A toy robot's main switch hangs inside its body with the lever pointing down, and a child's or parent's finger has to move it from below. Design the piece that the finger touches. Take the outside of the body's floor as zero, up positive. The floor is 1.3 mm thick and has a slot of 14.8 x 6.1 mm, which opens lengthwise when the two body halves part. Above the floor there is room 9.2 mm wide, up to 2.7 mm. The lever is 4 x 3 mm, comes down to -0.2 mm and travels 4 mm along the slot, at about 4 N. The piece must not fall out or be pulled out. Yearly need: 100,000.

A finger must find the piece, push it 4 mm and not pull it out. I mould it in ABS, dark so that it is seen against the body.

The grip is 10 x 5.8 mm. With 4 mm of travel it uses 14 of the slot's 14.8 mm. It stands 2.2 mm below the floor. Four grooves across the travel, 1 mm wide and 0.5 mm deep, give hold, and the lower edge has a 0.4 mm chamfer.

A flange 8.8 mm wide and 1.1 mm thick lies above the 6.1 mm slot. It overlaps by 1.35 mm on each side, so closing the body halves traps the knob without a screw or clip. A pocket of 4.15 x 3.15 mm, 2.8 mm deep, takes the lever with 0.15 mm of play. The grip narrows by 1° toward the finger, so it leaves the mould freely.

The model, in FreeCAD:

```python
"""Switch knob. z is the height in the robot; the outside of the body's floor, the brief's zero, is at z = 84.2."""

import math

import FreeCAD as App
import Part
from FreeCAD import Vector

DRAFT = 1  # degrees, on walls
KNOB, KNOB_Z, KNOB_FLANGE, MASTER_Z = (10, 5.8), 82, (85.7, 86.8), 96  # the master switch hangs lever down
GRIP_GROOVES, GRIP_PITCH, GRIP_W, GRIP_DEPTH = 4, 1.9, 1, 0.5
MASTER_H = 8
MASTER_LEVER = (4, 3, 4)  # along its travel, across, standing out


def rounded_rectangle(length, width, radius, z):
    x, y = length / 2 - radius, width / 2 - radius
    centres = [(x, y), (-x, y), (-x, -y), (x, -y)]
    arcs = [
        Part.makeCircle(radius, Vector(cx, cy, z), Vector(0, 0, 1), 90 * i, 90 * (i + 1))
        for i, (cx, cy) in enumerate(centres)
    ]
    edges = []
    for i, arc in enumerate(arcs):
        following = arcs[(i + 1) % 4]
        start = arc.valueAt(arc.LastParameter)
        end = following.valueAt(following.FirstParameter)
        edges += [arc, Part.makeLine(start, end)]
    return Part.Wire(edges)


inset = (KNOB_FLANGE[0] - KNOB_Z) * math.tan(math.radians(DRAFT))
knob = Part.makeLoft(
    [
        rounded_rectangle(KNOB[0], KNOB[1], 1, KNOB_FLANGE[0]),
        rounded_rectangle(KNOB[0] - 2 * inset, KNOB[1] - 2 * inset, 1 - inset, KNOB_Z),
    ],
    True,
    True,
)
knob = knob.makeChamfer(0.4, [e for e in knob.Edges if e.CenterOfMass.z < KNOB_Z + 0.01])

grooves = []
bottom = GRIP_W / 2
top = bottom - GRIP_DEPTH * math.tan(math.radians(10))
for i in range(GRIP_GROOVES):
    x = (i - (GRIP_GROOVES - 1) / 2) * GRIP_PITCH
    profile = Part.makePolygon([
        Vector(x - bottom, -KNOB[1], KNOB_Z),
        Vector(x + bottom, -KNOB[1], KNOB_Z),
        Vector(x + top, -KNOB[1], KNOB_Z + GRIP_DEPTH),
        Vector(x - top, -KNOB[1], KNOB_Z + GRIP_DEPTH),
        Vector(x - bottom, -KNOB[1], KNOB_Z),
    ])
    grooves.append(Part.Face(profile).extrude(Vector(0, 2 * KNOB[1], 0)))
knob = knob.cut(grooves)

flange_w = KNOB[1] + 3
flange = Part.makeBox(
    KNOB[0], flange_w, KNOB_FLANGE[1] - KNOB_FLANGE[0],
    Vector(-KNOB[0] / 2, -flange_w / 2, KNOB_FLANGE[0]),
)
knob = knob.fuse(flange).removeSplitter()

# takes the lever of the switch
lever_x, lever_y = MASTER_LEVER[0] + 0.15, MASTER_LEVER[1] + 0.15
lever_z = MASTER_Z - MASTER_H - MASTER_LEVER[2]
knob = knob.cut(Part.makeBox(
    lever_x, lever_y, KNOB_FLANGE[1] - lever_z,
    Vector(-lever_x / 2, -lever_y / 2, lever_z),
))

result = knob.removeSplitter()
Part.show(result)
```
